One of two upright plates, 132 mm apart, that carry a heat press's arm, lever and drawer. Coordinates (x forward, z up) start on the bench below the arm pivot, in mm.

- 13.95 shafts: arm (0, 192), pushing 3.5 kN forward; lever (20, 290), pushing 3.5 kN back and 1.9 kN up.
- Drawer bears 850 N down at x = 145 and 305, on an edge at z = 69.
- M8 screw (−28.9, 197.3); 9.53 pin (−40, 45).
- M4 slide screws: x = 107, 185, 282; z = 46.
- Cross-plate tabs 25 × 4.76: upright, leaning 4° forward, at (−52, 45); level at (226, 38).
- Foot channels 38 wide, tops at z = 23, centred at x = −26 and 284.
- Control box slides in from behind on M6 screws, ending at (−29.1, 283.8) and (−40.2, 239.5).
- M4 earth screw (−14, 118).
- 80,000 strokes; 2,000 a year.

The plate is a C-frame, bent open by the press force. I cut it by laser from 4.76 mm S355, weld it to its cross-members and powder coat it. The shaft holes and the earth screw's seat are masked, as the coat would fill the shafts' 0.05 mm of play and insulate the earth.

The base is 48 mm deep. Just ahead of the column, at x = 38, the drawer's loads give 850 × (107 + 267) = 318 Nm, or 174 MPa. A 21 mm radius leads the base into the column.

The control box needs slots open to the rear. The lower one leaves about 38 mm of column. The lever shaft bends that section with about 240 Nm, or 205 MPa. The slot's root will be well above that and may yield locally, so it needs inspection after the endurance test.

Shaft holes are reamed to 14 mm. Tab slots have 0.2 mm of play, and the 2 mm deep foot notches are 38.2 mm wide. Two windows pierce the column.

The part in CadQuery (millimetres):

```python
"""Far side plate, lying flat: x is the brief's x, y is the brief's z (up), and z is the thickness."""

import math

import cadquery as cq

PLATE = 4.76
TAB_PLAY = 0.2
CLEAR = {3: 3.4, 4: 4.5, 5: 5.5, 6: 6.6, 8: 9}  # ISO 273 clearance holes
BASE_LOW, BASE_TOP, BASE_END = 21, 69, 315
ARM_PIVOT, LEVER_PIVOT, ANCHOR = (0, 192), (20, 290), (-40, 45)
LEAN = 4  # of the rear cross-plate and the control box
CROSS_PLATES = [((-52, 45), 90 - LEAN), ((226, 38), 0)]
CROSS_TAB = 25
FOOT_X = (-26, 284)
BAR_W = 38
BAR_TOP = 23
FRAME_EARTH = (-14, 118)  # on the far plate
OPEN = 38
PIVOT_BORE = 14
HEEL = -10
SPRING_PIN_D = 9.525
BUFFER_D = 19
STOP = (HEEL - BUFFER_D / 2, 22)
SLIDE_X = 67
SLIDE_Z = 46
SLIDE_SCREWS = (40, 118, 215)
BOX_AT = (-106, 216)
BOX_SCREWS = [(72, 73), (64, 28)]


def side_view(origin, angle, place):
    """A place in a frame at origin, turned clockwise by angle."""
    a = math.radians(angle)
    x, z = place
    return (origin[0] + x * math.cos(a) + z * math.sin(a),
            origin[1] - x * math.sin(a) + z * math.cos(a))


def outline(*corners):
    """A polygon of corners (x, y, radius)."""
    points = [c[:2] for c in corners]
    shape = cq.Sketch().polygon(points + points[:1])
    for x, y, radius in corners:
        shape = shape.vertices(cq.selectors.NearestToPointSelector((x, y, 0))).fillet(radius).reset()
    return shape


def holes(body, d, *places):
    return body.pushPoints(places).circle(d / 2).cutThruAll()


anchor_d = SPRING_PIN_D

plate = cq.Workplane("XY").placeSketch(
    outline((-62.5, BASE_LOW, 6), (BASE_END, BASE_LOW, 5), (BASE_END, BASE_TOP, 5),
            (17, BASE_TOP, 21), (26.5, 133, 120), (22.5, 178, 80), (6, 214, 12),
            (5.5, 255, 45), (35, 284, 14), (35, 307, 14), (-3, 302.5, 60), (-39, 308, 21))
).extrude(PLATE)

windows = cq.Workplane("XY").placeSketch(
    outline((-30, 182, 3), (-24.5, 149, 2), (-10.5, 166, 3), (-16, 185, 3)),
    outline((-29, 108.5, 3), (-24.5, 76, 1.5), (-10.5, 93, 3), (-16, 111, 3)),
).extrude(PLATE)
plate = plate.cut(windows)

plate = (
    plate.pushPoints([(x, BASE_LOW) for x in FOOT_X])
    .rect(BAR_W + TAB_PLAY, 2 * (BAR_TOP - BASE_LOW))
    .cutThruAll()
)

for (x, y), angle in CROSS_PLATES:
    slot = (
        cq.Workplane("XY", origin=(x, y, 0))
        .transformed(rotate=(0, 0, angle))
        .rect(CROSS_TAB + TAB_PLAY, PLATE + TAB_PLAY)
        .extrude(PLATE)
    )
    plate = plate.cut(slot)

box_slots = [side_view((BOX_AT[0] + end - 10, BOX_AT[1]), LEAN, p) for p, end in zip(BOX_SCREWS, (0, 4))]
plate = plate.pushPoints(box_slots).slot2D(20 + CLEAR[6], CLEAR[6]).cutThruAll()

plate = holes(plate, PIVOT_BORE, ARM_PIVOT, LEVER_PIVOT)
plate = holes(plate, CLEAR[8], side_view(ARM_PIVOT, -OPEN, STOP))
plate = holes(plate, anchor_d + 0.3, ANCHOR)
plate = holes(plate, CLEAR[4], *[(SLIDE_X + x, SLIDE_Z) for x in SLIDE_SCREWS])
plate = holes(plate, CLEAR[4], FRAME_EARTH)

result = plate
```
